- A transformer's core is insulated from its steel clamps, and would charge up if nothing earthed it. This part is the one link between core and clamp.
- Datum: an 11 mm hole in the clamp's flange, at the flange's top face. The clamp is painted before it meets the core.
- The core is stacked from 0.27 mm sheets in packets of different widths. Two packets meet in an upright plane 59 mm inward from the hole. The narrower one's edge, where a conductor can enter between them, lies 45.5 mm below the flange's top.
- The core must not be forced apart noticeably, and it may touch the clamp nowhere else.
- A board on the flange leaves a notch 44 mm wide round the hole.
- It carries only a small charging current, and no load.
- Mineral oil, up to 105 °C.
- 400 a year.

One end has to slip between core sheets and the other has to be bolted to a flange, so this is a thin copper strip with a single right-angle bend.

It is 0.5 mm thick. That parts the packets by less than the thickness of two sheets, and it still leaves 24 x 0.5 = 12 mm² of copper, ample for a charging current.

From the bolt hole the strip runs 59 mm inward and then 75.5 mm down: 45.5 mm to the narrower packet's edge and 30 mm between the packets. The clamped core grips those 30 mm, so no joint has to be made on the sheets themselves.

The width of 24 mm takes an M10 washer, 20 mm across, and fits the 44 mm notch. The hole is 11 mm.

The blank is laser-cut, bent to a 1 mm inside radius, and tinned so that its contact faces stay clean. The flange must be masked from the paint, or scraped bare, where the strap lies on it: bolted down on paint, the strap gives the core no sure earth.

CAD program (CadQuery, mm):

```python
"""Core earth strap. Earths the core at one point: from between two packets of the top yoke to the clamp's flange. Its origin is the bolt hole."""

import cadquery as cq

BASE_H = 100
PAN_T = 6
FLOOR_Z = BASE_H + PAN_T
SQUEEZED = 0.8  # share of its thickness that a fitted seal keeps
WINDOW_H = 570
PACKETS = ((205, 74), (190, 106), (170, 136), (150, 158), (120, 182), (100, 193), (85, 200))  # strip width, stack over that packet
CORE_W = PACKETS[0][0]
FOOT_T = 15
LINER_T = 3
FLOOR_PAD_T = 10
FOOT_Z = FLOOR_Z + FLOOR_PAD_T * SQUEEZED
YOKE_SPAN = WINDOW_H + CORE_W
CORE_Z = FOOT_Z + FOOT_T + LINER_T + CORE_W + WINDOW_H / 2  # middle of the windows
CLAMP_H = 160
LOWER_Z = FOOT_Z + FOOT_T
UPPER_Z = 2 * CORE_Z - LOWER_Z - CLAMP_H
UPPER_TOP = UPPER_Z + CLAMP_H
FLANGE_Y = 138  # line of the holes in the clamps' flanges
STRAP_W, STRAP_T, STRAP_R, STRAP_TUCK = 24, 0.5, 1, 30
STRAP_Y, STRAP_STEP = PACKETS[3][1] / 2, PACKETS[4][0] / 2  # the step of the yoke that the strap enters
STRAP_REACH, STRAP_DROP = FLANGE_Y - STRAP_Y, UPPER_TOP - (CORE_Z + YOKE_SPAN / 2 + STRAP_STEP) + STRAP_TUCK
CLEAR = {4: 4.5, 6: 6.6, 10: 11, 12: 13.5, 16: 17.5}

step, drop = STRAP_REACH, STRAP_DROP
result = (
    cq.Workplane("YZ")
    .moveTo(-STRAP_W / 2, 0)
    .lineTo(step - STRAP_T - STRAP_R, 0)
    .tangentArcPoint((STRAP_R, -STRAP_R))
    .lineTo(step - STRAP_T, -drop)
    .lineTo(step, -drop)
    .lineTo(step, -STRAP_R)
    .tangentArcPoint((-(STRAP_R + STRAP_T), STRAP_R + STRAP_T))
    .lineTo(-STRAP_W / 2, STRAP_T)
    .close()
    .extrude(STRAP_W / 2, both=True)
    .faces(">Z")
    .workplane(origin=(0, 0, 0))
    .hole(CLEAR[10])
)
```
